- Needed: 100,000 a year, for a low-priced bicycle chain tool.
- This is the hard inside of the grip, on a steel tang. It carries a soft skin, moulded over it later in one connected piece.
- Datum: mouth plane and tang axis; x runs into the grip.
- Tang: collar 12 x 9.4 mm, corners R4, to x = 4. Then a blade 8 mm thick, 6.6 wide at the mouth and 3.2 at x = 39. Notches, R2, cut 1 mm into its thickness from each side at x = 26 and 32.
- Finished grip, skin included: 74.5 long, 27.4 wide and 18.6 thick at most; 18.6 x 18 at the mouth. The skin covers the two narrow edges and the tail, 2 mm thick at the tip.
- Load: 13 N m, bending the grip across its thickness.
- The tail hangs on a 4 mm hook.
- Greasy hands, damp garage.

Polypropylene is cheap, shrugs off grease and bonds with common soft TPE grades. Moulding the core straight round the tang fills the notches, so it cannot pull off, and the flat-sided blade stops it turning.

Past the mouth, the core stops 10.3 mm each side of the middle, which leaves up to 3.4 mm for the skin on the edges. Three grooves, 2.5 mm wide at x = 7.8, 32.4 and 57, run right round, so the skin's two sides join into one piece.

A solid core this thick would sink as it cools. Nine slots a side, 3.4 mm wide, thin it; the first eight leave ribs of about 2.7 mm between them. They also key the skin. Beside the tang they stop 4.3 mm from the middle, so the steel stays covered; behind it they run right through. They widen outward so that slides can draw.

The hanging eye is 4.6 x 6.6 mm at its narrowest and flares for draft.

CAD program (CadQuery, mm):

```python
"""Grip core."""

from math import cos, radians, sin, tan
import cadquery as cq

COLLAR_W, COLLAR_T, COLLAR_R, COLLAR_L, COLLAR_CHAMFER = 12, 9.4, 4, 4, 0.8  # runs on as far inside the grip
TANG_W, TANG_TIP_W, TANG_T, TANG_R, TANG_L = 6.6, 3.2, 8, 1.4, 39
NOTCH_XS, NOTCH_R, NOTCH_DEPTH = (26, 32), 2, 1
GRIP_ROWS = [(0, 9.3, 9), (8, 10.8, 9.2), (18, 12.5, 9.3), (28, 13.5, 9.3), (38, 13.7, 9.3), (48, 13.2, 9.3), (56, 12.1, 8.8),
             (62, 10.8, 6.8), (66.5, 9.4, 5.3), (70.5, 7.3, 4.2), (73, 4.8, 2.8), (74.2, 2.2, 1.3), (74.5, 0.5, 0.3)]
BARREL_HALF_W = 11  # what is wider than this bulges from the sides of the barrel
GRIP_L, GRIP_A, GRIP_B = map(max, zip(*GRIP_ROWS))
GRIP_EDGE_R, DRAFT = 0.8, 1.5
CORE_HALF_W, CORE_TAIL_L, SKIN_TAIL = 10.3, 17, 2
RING_X, RING_PITCH, RING_W = 7.8, 24.6, 2.5
RING_XS = [RING_X + k * RING_PITCH for k in range(3)]
RING_FLOOR_RS = (7.8, 6.5)
KEY_W, KEY_R, KEY_FLOOR = 3.4, 0.8, 1  # slots that key the skin into the core
KEY_XS = [RING_X + k * RING_PITCH / 4 for k in range(1, 9)] + [62]
KEY_HS = (6.5, 7.5, 8, 8.5, 8.5, 8.5, 8.5, 7, 4.4)
EYE_X, EYE_L, EYE_W, EYE_R = 67.6, 6.6, 4.6, 1.2


def rounded_rect(width, height, radius):
    return cq.Sketch().rect(width, height).vertices().fillet(radius)


def tang():
    """The collar, and the notched blade that the grip is moulded on; x = 0 is the mouth of the grip."""
    collar = (
        cq.Workplane("YZ")
        .placeSketch(rounded_rect(COLLAR_W, COLLAR_T, COLLAR_R))
        .extrude(COLLAR_L, both=True)
        .faces("<X").edges().chamfer(COLLAR_CHAMFER)
    )
    blade = (
        cq.Workplane("YZ")
        .placeSketch(
            rounded_rect(TANG_W, TANG_T, TANG_R),
            rounded_rect(TANG_TIP_W, TANG_T, TANG_R).moved(cq.Location(cq.Vector(0, 0, TANG_L))),
        )
        .loft(ruled=True)
    )
    notches = (
        cq.Workplane("XZ")
        .pushPoints([(x, side * (TANG_T / 2 + NOTCH_R - NOTCH_DEPTH)) for x in NOTCH_XS for side in (1, -1)])
        .circle(NOTCH_R)
        .extrude(TANG_W, both=True)
    )
    return collar.union(blade).cut(notches)


def grip_shape():
    """The outside of the finished grip."""
    turns = [radians(a) for a in range(30, 390, 15)]
    sections = []
    for x, half_w, half_t in GRIP_ROWS:
        bulge = max(half_w - BARREL_HALF_W, 0)
        points = [((half_w - bulge * (1 - sin(t) ** 6)) * sin(t), half_t * cos(t)) for t in turns]
        sections.append(cq.Workplane("YZ", origin=(x, 0, 0)).spline(points, periodic=True, makeWire=True).val())
    grip = cq.Workplane(obj=cq.Solid.makeLoft(sections)).faces("<X").edges().fillet(GRIP_EDGE_R)
    # Draft on the face of the mouth
    top = GRIP_B + 1
    mouth_x = 0.1 + top * tan(radians(DRAFT / 2))
    drafted = (
        cq.Workplane("XZ")
        .polyline([(0.1, 0), (mouth_x, -top), (GRIP_L + 1, -top), (GRIP_L + 1, top), (mouth_x, top)])
        .close()
        .extrude(GRIP_A + 1, both=True)
    )
    return grip.intersect(drafted)


def core_slots():
    """The slots of one side: they thin the core and anchor the skin, and run right through behind the tang."""
    slots = cq.Workplane("XY")
    for x, height in zip(KEY_XS, KEY_HS):
        floor = TANG_W / 2 + KEY_FLOOR if x < TANG_L else 0
        slots = slots.add(
            cq.Workplane("ZX", origin=(x, floor, 0))
            .placeSketch(rounded_rect(height, KEY_W, KEY_R))
            .extrude(GRIP_A + 1 - floor, taper=-DRAFT / 2)
        )
    return slots.combine()


def core_room():
    """The part of the grip that the hard core takes; the soft skin takes the rest."""
    tail_x = GRIP_L - SKIN_TAIL - CORE_TAIL_L
    top = GRIP_B + 1
    sections = []
    for z in (-top, 0, top):
        inset = abs(z) * tan(radians(DRAFT))
        half_w = CORE_HALF_W - inset
        sections.append(
            cq.Workplane("XY", origin=(0, 0, z))
            .moveTo(0, -half_w)
            .lineTo(tail_x, -half_w)
            .ellipseArc(CORE_TAIL_L - inset, half_w, -90, 90)
            .lineTo(0, half_w)
            .close()
            .val()
        )
    room = cq.Workplane(obj=cq.Solid.makeLoft(sections, True))
    room = room.union(cq.Workplane("XY").box(2 * RING_XS[0], 2 * GRIP_A, 2 * top))

    # Ring grooves, wider towards the outside
    near = RING_W / 2
    far = near + top * tan(radians(DRAFT))
    for x in RING_XS:
        room = room.cut(
            cq.Workplane("XZ")
            .polyline([(x - near, 0), (x - far, -top), (x + far, -top), (x + near, 0), (x + far, top), (x - far, top)])
            .close()
            .extrude(GRIP_A + 1, both=True)
        )
    floor_l = RING_XS[-1] + RING_W
    ring_floor = (
        cq.Workplane("XY")
        .polyline([(0, 0), (0, RING_FLOOR_RS[0]), (floor_l, RING_FLOOR_RS[1]), (floor_l, 0)])
        .close()
        .revolve(360, (0, 0, 0), (1, 0, 0))
    )
    slots = core_slots()
    return room.union(ring_floor).cut(slots).cut(slots.mirror("XZ"))


def make_grip_core():
    # Hanging eye, drafted from the middle plane and rounded at both mouths
    flare = GRIP_B * tan(radians(2 * DRAFT))
    eye = (
        cq.Workplane("XY", origin=(EYE_X, 0, -GRIP_B))
        .ellipse(EYE_W / 2 + flare, EYE_L / 2 + flare)
        .workplane(offset=GRIP_B)
        .ellipse(EYE_W / 2, EYE_L / 2)
        .workplane(offset=GRIP_B)
        .ellipse(EYE_W / 2 + flare, EYE_L / 2 + flare)
        .loft(ruled=True)
    )
    core = (
        grip_shape()
        .cut(eye)
        .edges()
        .filter(lambda e: e.Length() > EYE_L and abs(e.Center().x - EYE_X) < 1 and abs(e.Center().z) > 1)
        .fillet(EYE_R)
    )
    return core.intersect(core_room()).cut(tang())


result = make_grip_core()
```
